- The lower half of a small three-finger robot gripper. It holds three gears, each of which swings a finger on a crank.
- Datum: robot flange on the tool's axis; z toward the work.
- Upper half: 56 mm across, meeting this part at z = 27.5, with a 44 mm spigot 1 mm long, chamfered 0.3 mm at its end, and three M2 threads on 49.2 mm, midway between the gears. The screws come from the work side.
- Gears: 18.7 mm across, at z = 28.7 to 32.2, 12 mm from the axis and 120° apart.
- Their 5 mm journals run in two bushes each, 5 × 7 × 5. The cranks turn just beyond z = 44.5.
- Each finger presses outwards with 19 N, about 41 mm beyond the middle of the outer bush.
- Each gear carries a 2 mm pin, 6 mm from its centre, standing 1.5 mm out toward the work. It must stop the gear at both ends of 145°, from 100° to 245° about z, counted at the gear's centre from straight out, with up to 80 N if one pin meets its stop first.
- 1,200 a year.

The fingers' long lever decides the depth. With one bush at each end of a 12.2 mm bore, their centres are 7.2 mm apart, and the outer one carries about 19 × 48 / 7.2 = 130 N, or 5 MPa. That suits sintered bronze.

The gears lie in a room 44 mm wide and 4.8 mm deep, which also centres the upper half on its spigot. The room's lead-in is only 0.2 mm, so that with the spigot's chamfer of 0.3 it leaves 0.5 mm of the spigot's 1 mm to centre. A lead-in of 0.5 mm, like the chamfers on the disc, would leave 0.2, and the chamfers' tolerances can use that up. In the room's floor I mill three curved grooves, 2.5 mm wide and 2 deep. The pins run in them, and the grooves' ends are the stops, so no extra part is needed.

Outside, the disc of 56 mm steps down to a waist of 34 and a nose of 40 mm. The nose is narrow enough for a key to reach the three screws straight from below.

The body is turned from 6061, milled from both ends and anodised black.

The model, in CadQuery:

```python
"""Gripper body."""

import math
import cadquery as cq

LEAD_IN = 0.5
SEAT_LEAD_IN = 0.2  # short, since the spigot that it centres is only 1 mm long
SEAT_PRESS = 0.02


def arc_angle(chord, r):
    return 2 * math.degrees(math.asin(chord / 2 / r))


GRIPPER_DISC = (56, 24, 34.5)
GRIPPER_WAIST = (34, 34.5, 37.5)
GRIPPER_NOSE = (40, 37.5, 44.5)
NOSE_CHAMFER = 1
GRIPPER_SEAM = 27.5
BODY_HOLES_PCD = 49.2
GEAR_ROOM = (44, 28.5, 32.3)
GEAR_MODULE = 0.5
PINION_TEETH = 12
GEAR_TEETH = 36
GEAR_AT = GEAR_MODULE * (PINION_TEETH + GEAR_TEETH) / 2
FINGER_BUSH = (5, 7, 5)
CRANK_SHUT = 155
CRANK_OPEN = 10
JAW_PIN, JAW_PIN_R, JAW_GROOVE_W, JAW_GROOVE_DEPTH = (2, 5), 6, 2.5, 2
JAW_PLAY = arc_angle((JAW_GROOVE_W - JAW_PIN[0]) / 2, JAW_PIN_R)
JAW_GROOVE = (JAW_PIN_R, CRANK_OPEN + 90 + JAW_PLAY, CRANK_SHUT + 90 - JAW_PLAY, JAW_GROOVE_W)


def groove(r, start, end, width):
    """A stop's groove round the axis of a jaw's gear."""

    def at(radius, angle, ahead=0):
        a = math.radians(angle)
        return (
            radius * math.cos(a) - ahead * math.sin(a),
            radius * math.sin(a) + ahead * math.cos(a),
        )

    middle, half = (start + end) / 2, width / 2
    return (
        cq.Workplane("XY", origin=(GEAR_AT, 0, GEAR_ROOM[2]))
        .moveTo(*at(r + half, start))
        .threePointArc(at(r + half, middle), at(r + half, end))
        .threePointArc(at(r, end, half), at(r - half, end))
        .threePointArc(at(r - half, middle), at(r - half, start))
        .threePointArc(at(r, start, -half), at(r + half, start))
        .close()
        .extrude(JAW_GROOVE_DEPTH)
    )


disc_r, waist_r, nose_r, room_r = (
    size[0] / 2 for size in (GRIPPER_DISC, GRIPPER_WAIST, GRIPPER_NOSE, GEAR_ROOM)
)
disc_top, nose_top = GRIPPER_DISC[2], GRIPPER_NOSE[2]

# Turned body with the gear room open at the seam
body = (
    cq.Workplane("XZ")
    .polyline(
        [
            (disc_r - LEAD_IN, GRIPPER_SEAM),
            (disc_r, GRIPPER_SEAM + LEAD_IN),
            (disc_r, disc_top - LEAD_IN),
            (disc_r - LEAD_IN, disc_top),
            (waist_r, GRIPPER_WAIST[1]),
            (waist_r, GRIPPER_WAIST[2]),
            (nose_r, GRIPPER_NOSE[1]),
            (nose_r, nose_top - NOSE_CHAMFER),
            (nose_r - NOSE_CHAMFER, nose_top),
            (0, nose_top),
            (0, GEAR_ROOM[2]),
            (room_r, GEAR_ROOM[2]),
            (room_r, GRIPPER_SEAM + SEAT_LEAD_IN),
            (room_r + SEAT_LEAD_IN, GRIPPER_SEAM),
        ]
    )
    .close()
    .revolve(360, (0, 0), (0, 1))
)

# Finger bushes and body screws
body = (
    body.copyWorkplane(cq.Workplane("XY", origin=(0, 0, nose_top)))
    .polarArray(GEAR_AT, 0, 360, 3)
    .hole(FINGER_BUSH[1] - SEAT_PRESS)
)
body = (
    body.copyWorkplane(cq.Workplane("XY", origin=(0, 0, disc_top)))
    .polarArray(BODY_HOLES_PCD / 2, 60, 360, 3)
    .cboreHole(2.4, 4.3, 2.2)
)

# Grooves for the jaw pins in the roof of the gear room
jaw_groove = groove(*JAW_GROOVE)
for k in range(3):
    body = body.cut(jaw_groove.rotate((0, 0, 0), (0, 0, 1), 120 * k))

result = body
```
